To keep a weld head's electrode from turning more than 0.1°, a 13 x 5 mm ball bearing on an arm, 55 mm from the shaft axis, rolls along this part. The datum is the roller's centre at home. It travels 25.4 mm forward, and when the stops are squashed up to 28 mm forward and 2 mm back. The pocket's floor lies 17 mm above it. Two M3 screws come down through that floor, 78.4 mm behind and 16.85 mm ahead, both 1.9 mm farther from the shaft than the datum. A flat keeper, 62 x 9 mm, closes the track from below, centred 13.8 mm ahead, with screws 54 mm apart. Between arm and pocket wall there are 10 mm of width, 3.5 mm of it on the shaft's side of the datum; the pocket reaches 86 mm behind and 51 mm ahead. The roller bears 4 N, some millions of times a year. Make 300 a year.

What counts is the height of the track, since play there becomes rotation. The slot is 13.03 mm deep for the 13 mm roller: 0.03 mm at 55 mm is 0.03°, a third of what is allowed.

A closed slot would be hard to grind and would not let the roller in from below. So the track is open below, and track and keeper seat are ground in one holding, which sets the 13.03 mm directly. The blank is milled from 16MnCr5 while soft, then case hardened along the track, because the bearing's hard ring rolls over the same short length all its life.

The track is 46 mm long and clears the roller at both squashed stops. The block is 127 mm long to reach both housing screws, and 9 mm wide, which leaves 0.5 mm each to arm and wall. Over the track the front screw's drilled hole still has 4 mm of steel beneath it.

The model, in CadQuery:

```python
"""Guide. Rear end at x = 0, the keeper's seat at z = 0."""

import cadquery as cq

M3 = {"d": 3, "pitch": 0.5, "core": 2.5}
TAP_LEAD = 2  # pitches drilled beyond a blind thread
DEEP = {"guide": 5.5, "keeper": 6.5}  # depth of each blind thread
GUIDE_SCREW_X, GUIDE_SCREW_PITCH, GUIDE_SCREW_Y = 11.8, 95.25, -33.9
GUIDE_SCREWS = [(GUIDE_SCREW_X + i * GUIDE_SCREW_PITCH, GUIDE_SCREW_Y) for i in (0, 1)]
POCKET_DEEP = 31
ARM_Z = 10
ARM_T = 8
ROLLER_D = 13
ROLLER_PLAY = 0.03
ROLLER_Z = ARM_Z + ARM_T / 2
GUIDE_X, GUIDE_L, GUIDE_Y, GUIDE_W, GUIDE_R = 8, 127, -33.5, 9, 2
GUIDE_GAP = ROLLER_D + ROLLER_PLAY
GUIDE_Z = ROLLER_Z + ROLLER_D / 2 - GUIDE_GAP
GUIDE_H = POCKET_DEEP - GUIDE_Z
KEEPER_L = 62
KEEPER_LAP = 8
RACE_R = 1
KEEPER_AT = GUIDE_L - KEEPER_L / 2
KEEPER_HOLES = [-(KEEPER_L - KEEPER_LAP) / 2, (KEEPER_L - KEEPER_LAP) / 2]
RACE_L = KEEPER_L - 2 * KEEPER_LAP
DOWN = (0, 0, -1)


def tapped(body, plane, points, screw, deep):
    return (
        body.copyWorkplane(cq.Workplane(plane))
        .pushPoints(points)
        .cboreHole(screw["core"], screw["d"], deep, deep + TAP_LEAD * screw["pitch"])
    )


race = (
    cq.Workplane("XZ")
    .center(KEEPER_AT, 0)
    .rect(RACE_L, 2 * GUIDE_GAP)
    .extrude(GUIDE_W, both=True)
    .edges("|Y")
    .fillet(RACE_R)
)

guide = (
    cq.Workplane("XY")
    .box(GUIDE_L, GUIDE_W, GUIDE_H, centered=(False, True, False))
    .edges("|Z")
    .fillet(GUIDE_R)
    .cut(race)
)
guide = tapped(
    guide,
    cq.Plane((0, 0, GUIDE_H), (1, 0, 0), (0, 0, 1)),
    [(x - GUIDE_X, y - GUIDE_Y) for x, y in GUIDE_SCREWS],
    M3,
    DEEP["guide"],
)
guide = tapped(
    guide,
    cq.Plane((0, 0, 0), (1, 0, 0), DOWN),
    [(KEEPER_AT + x, 0) for x in KEEPER_HOLES],
    M3,
    DEEP["keeper"],
)

result = guide
```
